The tilting camera in a quadcopter's nose needs a guard against frontal hits. From the body's centre (y aft, height from the floor plate), M3 screws come up at x ±20, y -132.5, and 5 mm standoffs at x ±16, y -101.5 carry a lid 30 mm up, 43 mm wide there. The camera pivots at y -129, height 13, from level to 40 degrees up, and has a 14 mm lens barrel reaching 10 mm forward. Two upright plates carry it, with outer faces at x ±15.75, each to be held by an M3 screw at y -113.5, height 5. Its clamp screws, 8.5 mm behind the pivot when level, are turned from the side with a straight key. Side covers leave the nose 50 mm of width and are screwed on at x ±30, y -103, height 31. The camera's lead leaves aft. It is for outdoor use, 3,000 a year.

A frame open above and below surrounds the camera in one piece, so I mould the guard in PA6-GF30 with 2 mm walls and a slide for each side. Its front and sides are 29.7 mm high: the lid clamps on the standoffs and clears the guard by 0.3 mm.

The front has a lens window at least 25 mm wide, open below so that the camera can swing. Its lintel is bevelled to let the lens barrel look up under it. In each side a 10 x 15 mm window, level with the pivot, lets the key reach the clamp screw at any tilt, and a round notch in its front edge reaches the camera's own screw.

Inside, a boss on each flank meets the camera plate, so its M3 screw draws it up without play. Threaded inserts in the front corners take the screws from below, and eyes fit round the standoffs. The rear wall is cut down to a 5 mm tie for the camera's lead. Ears on the side walls carry the bosses for the side covers.

The front wall alone would not save the lens from a flat frontal hit. It stands at y -137, while the barrel reaches y -139 when level and y -141.2 at 35 degrees, so the lens stands 2 to 4.2 mm proud of it. A hollow bumper with 2 mm walls on each side of the window therefore reaches 6 mm forward, to y -143, which is 1.8 mm ahead of the barrel at its furthest. The bumpers are as high as the guard where they leave it, and slope down to 20 mm at the front. With level tops they would narrow the camera's view at full tilt to about 110 degrees; the slope leaves it about 125.

CAD program (build123d, mm):

```python
"""Nose cage. Guard round the camera: two round corners, a lens window between two bumpers, and on each side a window for the keys, a boss for a camera plate and an ear for the side cover's screw."""

import math
from build123d import *

TONGUE_T = 12  # an arm's root, rebated for the clamp plate
CLAMP_T = 3
BAY_H = 25
BODY_H = TONGUE_T + CLAMP_T + BAY_H
M3_MOULDED = 3.4
PLAY = 0.3  # round a moulding, and between routed edges
DRAFT, DEEP_DRAFT = 1, 0.5  # degrees; the smaller one on the nose's walls; the bores are straight
SMALL_R, CORNER_R = 1, 3  # where a corner has no radius of its own
NOSE_X, NOSE_Y, NOSE_R = 24.5, -137, 4
FRONT_POST = (16, -101.5)
NOSE_POST = (20, -132.5)  # inserts in the corners of the cage
EYE_BORE = 5.6
EYE_D = 9.4
NOSE_BAY_H = 30
CAGE_H = NOSE_BAY_H - PLAY  # the cover is clamped on its standoffs, clear of the cage
CAGE_WALL, CAGE_END_Y = 2, -96
LENS_WINDOW_W, LINTEL_H = 25, 3
JAMB_LEAN = 3  # degrees; the window widens downward
LINTEL_BEVEL = 1.2  # a lens barrel of 14 passes 2 under it at full tilt
BUMPER_FROM_X, BUMPER_TO_X = 15, 24  # clear of the lens window
BUMPER_Y = -143.3  # at the rim; the draft leaves -143 at the floor, ahead of the lens at every tilt
BUMPER_H = 20  # at the front, below the camera's view at full tilt
KEY_WINDOW_L, KEY_WINDOW_H, KEY_WINDOW_R, KEY_WINDOW_Y = 10, 15, 4, -123.5  # level with the pivot; a straight key reaches the clamp screw at every tilt
KEY_HOLE = 5  # for the camera's own screws
MOUNT_SCREW = (-113.5, 5)  # y and height of the screw that draws a camera plate against the cage
MOUNT_SEAT_D, MOUNT_SEAT_DEPTH = 7.5, 2.5
MOUNT_BOSS_D, MOUNT_PAD_D, MOUNT_PAD_T = 7, 10, 4.5
CAGE_TIE_H, CAGE_GAP_W, CAGE_GAP_DRAFT = 5, 40, 3  # the rear wall is cut down for the camera's lead
INSERT_D = 4
INSERT_BOSS_H = 6
CHEEK_SCREW = (-103, 31)  # y and height of the screw that holds a side cover to the cage
CAGE_EAR_D, CAGE_BOSS_D, CAGE_BOSS_X, PILOT_D = 7, 6.2, 30, 2.4
CAMERA_W = 19.5
PIVOT_Y, PIVOT_H = -129, 13  # at full tilt a lens 10 ahead of it still reaches the face of the nose
CHEEK_T = 4
CAMERA_PLATE_T = 2
CRADLE_X = CAMERA_W / 2 + CHEEK_T
MOUNT_X = CRADLE_X + CAMERA_PLATE_T
TAPPING_L = 9.5
ON_FLOOR = (Align.CENTER, Align.CENTER, Align.MIN)
HANGING = (Align.CENTER, Align.CENTER, Align.MAX)


def lean(angle):
    return math.tan(math.radians(angle))


def pair(x, y):
    return [(x, y), (-x, y)]


def mirrored_x(corners):
    return [(-x, y, r) for x, y, r in reversed(corners)]


def both_sides(corners):
    return corners + mirrored_x([c for c in corners if c[0]])


def outline(corners):
    """A closed outline through corners (x, y, radius), counter-clockwise."""
    with BuildSketch() as sketch:
        Polygon(*[(x, y) for x, y, _ in corners], align=None)
        for x, y, radius in corners:
            if radius:
                fillet(sketch.vertices().sort_by_distance((x, y, 0))[0], radius)
    return sketch.sketch


def level(height):
    return Plane.XY.offset(height)


def cage_body(wall=0, height=CAGE_H):
    """The nose as a solid, or with wall the room inside it; both widen upward."""
    grown = (height - CAGE_H) * lean(DEEP_DRAFT) - wall
    with BuildPart() as body:
        plan = outline(both_sides([(NOSE_X + grown, NOSE_Y - grown, NOSE_R + grown), (NOSE_X + grown, CAGE_END_Y + grown, CORNER_R + grown)]))
        extrude(level(height) * plan, -height, taper=DEEP_DRAFT)
    return body.part


def cage_room():
    """The inside of the cage, less what stands on its floor: insert bosses, eyes for the standoffs, and a boss for each camera plate."""
    y, high = MOUNT_SCREW
    with BuildPart() as room:
        add(cage_body(CAGE_WALL, BODY_H))
        for posts, d, tall in ((pair(*NOSE_POST), 2 * INSERT_D, INSERT_BOSS_H), (pair(*FRONT_POST), EYE_D, CAGE_TIE_H)):
            with Locations(*posts):
                Cone(d / 2, d / 2 - tall * lean(DRAFT), tall, align=ON_FLOOR, mode=Mode.SUBTRACT)
        for d, x in ((MOUNT_PAD_D, NOSE_X - MOUNT_PAD_T), (MOUNT_BOSS_D, MOUNT_X)):
            foot = d / 2 + high * lean(DRAFT)
            with BuildSketch(Plane.YZ.offset(x), Plane.YZ.offset(-NOSE_X)):
                with BuildLine():
                    Polyline((y - d / 2, high), (y - foot, 0), (y + foot, 0), (y + d / 2, high))
                    ThreePointArc((y + d / 2, high), (y, high + d / 2), (y - d / 2, high))
                make_face()
            extrude(amount=NOSE_X - x, dir=(1, 0, 0), mode=Mode.SUBTRACT)
    return room.part


def cage_side_holes():
    """On the right: the window for the keys, the seat of the camera plate's screw, and the pilot hole for the side cover's."""
    with BuildPart() as holes:
        with BuildSketch(Plane.YZ.offset(NOSE_X)):
            with Locations((KEY_WINDOW_Y, PIVOT_H)):
                RectangleRounded(KEY_WINDOW_L, KEY_WINDOW_H, KEY_WINDOW_R)
            with Locations((PIVOT_Y, PIVOT_H)):
                Circle(KEY_HOLE / 2)
        extrude(amount=-CAGE_WALL - 2 * PLAY)
        with Locations(on_flanks(NOSE_X, *MOUNT_SCREW)[0]):
            Cylinder(MOUNT_SEAT_D / 2, MOUNT_SEAT_DEPTH, align=HANGING)
            Cylinder(M3_MOULDED / 2, NOSE_X - MOUNT_X, align=HANGING)
        with Locations(on_flanks(CAGE_BOSS_X, *CHEEK_SCREW)[0]):
            Cylinder(PILOT_D / 2, TAPPING_L, align=HANGING)
    return holes.part


def lens_window():
    """Open below, under a bevelled lintel."""
    roof, foot = CAGE_H - LINTEL_H, LENS_WINDOW_W / 2 + CAGE_H * lean(JAMB_LEAN)
    with BuildPart() as window:
        with BuildSketch(Plane.YZ):
            front, back = NOSE_Y - SMALL_R, NOSE_Y + CAGE_WALL + PLAY
            Polygon((front, 0), (back + CAGE_WALL, 0), (back, roof), (NOSE_Y + LINTEL_BEVEL, roof), (front, roof + LINTEL_BEVEL + SMALL_R), align=None)
        extrude(amount=foot, both=True)
        with BuildSketch(Plane.XZ):
            Polygon((-foot, 0), (foot, 0), (LENS_WINDOW_W / 2, CAGE_H), (-LENS_WINDOW_W / 2, CAGE_H), align=None)
        extrude(amount=-NOSE_Y + 2 * SMALL_R, mode=Mode.INTERSECT)
    return window.part


def bumpers(wall=0):
    """One on each side of the lens window, sloping down toward the front, or with wall the room inside them; both widen upward."""
    from_x, to_x, front = BUMPER_FROM_X + wall, BUMPER_TO_X - wall, BUMPER_Y + wall
    back = NOSE_Y if wall else NOSE_Y + 2 * NOSE_R
    plan = outline([(x, y, CORNER_R - wall) for x, y in ((from_x, back), (from_x, front), (to_x, front), (to_x, back))])
    with BuildPart() as body:
        extrude(level(CAGE_H) * plan, -CAGE_H, taper=DEEP_DRAFT)
        mirror(about=Plane.YZ)
        if not wall:
            with BuildSketch(Plane.YZ):
                Polygon((NOSE_Y - SMALL_R, CAGE_H), (NOSE_Y - SMALL_R, BODY_H), (BUMPER_Y - SMALL_R, BODY_H), (BUMPER_Y, BUMPER_H), align=None)
            extrude(amount=NOSE_X, both=True, mode=Mode.SUBTRACT)
    return body.part


def cage_gap():
    """Cuts the rear wall down to a tie."""
    with BuildPart() as gap:
        with BuildSketch(level(BODY_H)):
            with Locations((0, FRONT_POST[1])):
                Rectangle(CAGE_GAP_W, CAGE_GAP_W, align=(Align.CENTER, Align.MIN))
        extrude(amount=CAGE_TIE_H - BODY_H, taper=CAGE_GAP_DRAFT)
    return gap.part


def on_flanks(x, y, z, facing=1):
    """Places on the right and on the left, facing outward, or inward with -1."""
    return [Pos(way * x, y, z) * Rot(0, facing * way * 90, 0) for way in (1, -1)]


y, high = CHEEK_SCREW
with BuildPart() as cage:
    add(cage_body())
    add(bumpers())
    with BuildSketch(Plane.YZ):
        with Locations((y, high - CAGE_EAR_D / 2)):
            SlotCenterToCenter(CAGE_EAR_D, CAGE_EAR_D, rotation=90)
    extrude(amount=NOSE_X + PLAY, both=True)
    with Locations((0, y, high)):
        Cylinder(CAGE_BOSS_D / 2, 2 * CAGE_BOSS_X, rotation=(0, 90, 0))
    for hollow in (cage_room(), bumpers(CAGE_WALL), cage_gap(), lens_window(), cage_side_holes(), cage_side_holes().mirror(Plane.YZ)):
        add(hollow, mode=Mode.SUBTRACT)
    with Locations(*pair(*NOSE_POST)):
        Cylinder(INSERT_D / 2, INSERT_BOSS_H, align=ON_FLOOR, mode=Mode.SUBTRACT)
    with Locations(*pair(*FRONT_POST)):
        Cylinder(EYE_BORE / 2, CAGE_TIE_H, align=ON_FLOOR, mode=Mode.SUBTRACT)

result = cage.part
```
